150,000 planet gears a year are needed for the slow last stage of a gear motor, three in each unit. They turn at about 300 rpm on their pins, in grease, in both directions.

Each meshes with a 16-tooth sun of profile shift 0.3 and a fixed 44-tooth internal ring of shift 0.85, both module 0.6 and 20°. The planet's centre orbits at 9.3 mm. Its pin is a hardened roller, 3.00 mm in diameter, standing 3 mm out of the carrier. The next carrier plate is 3.15 mm from the first, and the gear must turn freely between them.

At stall the sun pushes with 92 N and the pin carries 160 N. Play on the pin goes straight into output backlash, which may total 2°. Assemblers drop the gears in by hand, without looking which side is up. The works has no powder press.

Sun and ring leave room for (44 − 16) / 2 = 14 teeth. The gear is 3 mm wide, as long as the pin stands out.

Its teeth are full height over 2.6 mm, so stall bends them with 92 / (2.6 × 0.6 × 0.35) = 168 MPa. Hardened 42CrMo4 takes this with room for wear. Cutting 150,000 small gears is slow and pressed powder is not available, so they are metal injection moulded.

The bore is 3.07 mm, held to ±0.035 mm. Its 0.07 mm of play lets the carrier turn 0.07 / 9.3 rad, or 0.43°, a fair share of the 2° allowed. About 2.1 mm of metal remains between bore and tooth root.

Both sides are alike. The tooth ends are lower and thinner over 0.2 mm, so they find mesh either way up, and the bore's mouths are coned for the pin.

The part in build123d (millimetres):

```python
"""Third planet."""

from math import acos, cos, degrees, pi, radians, sin, tan
from build123d import *

LEAD_IN = 0.3
MODULE, PRESSURE_ANGLE = 0.6, 20
PLANET_TEETH = 14
SHIFT = 0.3
BACKLASH = 0.04
TIP_RELIEF = 0.06
TOOTH_LEAD = 0.3
PLANET_LEAD = 0.2
WIDE_FACE = 3
PIN_EDGE = 0.15
PLANET_BORE = 3.07


def polar(radius, angle):
    return radius * cos(radians(angle)), radius * sin(radians(angle))


def outline(corners, plane=Plane.XZ):
    """A closed sketch through corners (u, v) or (u, v, corner radius)."""
    with BuildSketch(plane) as sketch:
        Polygon(*[corner[:2] for corner in corners], align=None)
        for u, v, radius in [corner for corner in corners if len(corner) == 3]:
            fillet(sketch.vertices().sort_by_distance((u, v, 0))[0], radius)
    return sketch.sketch


def flank(teeth, shift, thinning, low, high, steps=5):
    """(radius, degrees from the tooth's middle) along an involute flank."""
    alpha = radians(PRESSURE_ANGLE)
    pitch_r = MODULE * teeth / 2
    half = (MODULE * (pi / 2 + 2 * shift * tan(alpha)) - thinning) / (2 * pitch_r) + tan(alpha) - alpha
    radii = [low + (high - low) * (k / steps) ** 1.5 for k in range(steps + 1)]
    rolls = [acos(pitch_r * cos(alpha) / r) for r in radii]
    return [(r, degrees(half - tan(roll) + roll)) for r, roll in zip(radii, rolls)]


def toothed(teeth, side, crest_r, floor_r, first=0):
    """Teeth with the flank `side`, an arc over each crest and an arc through each floor."""
    pitch = 360 / teeth
    (low, low_angle), (high, high_angle) = side[0], side[-1]
    with BuildSketch() as sketch:
        with BuildLine():
            for middle in [first + k * pitch for k in range(teeth)]:
                Spline(*[polar(r, middle - angle) for r, angle in side])
                ThreePointArc(polar(high, middle - high_angle), polar(crest_r, middle), polar(high, middle + high_angle))
                Spline(*[polar(r, middle + angle) for r, angle in reversed(side)])
                ThreePointArc(polar(low, middle + low_angle), polar(floor_r, middle + pitch / 2), polar(low, middle + pitch - low_angle))
        make_face()
    return sketch.sketch


def gear_outline(teeth, lead=0):
    """A shifted spur gear with round roots; one tooth points along +x. At their ends the teeth are lower and thinner by lead."""
    tip = MODULE * (teeth / 2 + 1 + SHIFT) - TIP_RELIEF - lead
    root = MODULE * (teeth / 2 - 1.25 + SHIFT) - lead / 3
    start = MODULE * teeth / 2 * cos(radians(PRESSURE_ANGLE)) + 0.01
    return toothed(teeth, flank(teeth, SHIFT, BACKLASH + lead, start, tip), tip, root)


def pointed_gear(teeth, face, front, rear=0):
    """Teeth from z = 0 to face, pointed over the lengths front and rear so that they find their way into mesh."""
    full, end = gear_outline(teeth), gear_outline(teeth, TOOTH_LEAD)
    with BuildPart() as gear:
        extrude(Pos(0, 0, front) * full, face - front - rear)
        loft([end, Pos(0, 0, front) * full], ruled=True)
        if rear:
            loft([Pos(0, 0, face - rear) * full, Pos(0, 0, face) * end], ruled=True)
    return gear.part


face = WIDE_FACE
bore = PLANET_BORE

r = bore / 2
with BuildPart() as gear:
    add(pointed_gear(PLANET_TEETH, face, PLANET_LEAD, PLANET_LEAD))
    revolve(outline([(0, 0), (r + LEAD_IN, 0), (r, PIN_EDGE), (r, face - PIN_EDGE), (r + LEAD_IN, face), (0, face)]), Axis.Z, mode=Mode.SUBTRACT)

result = gear.part
```
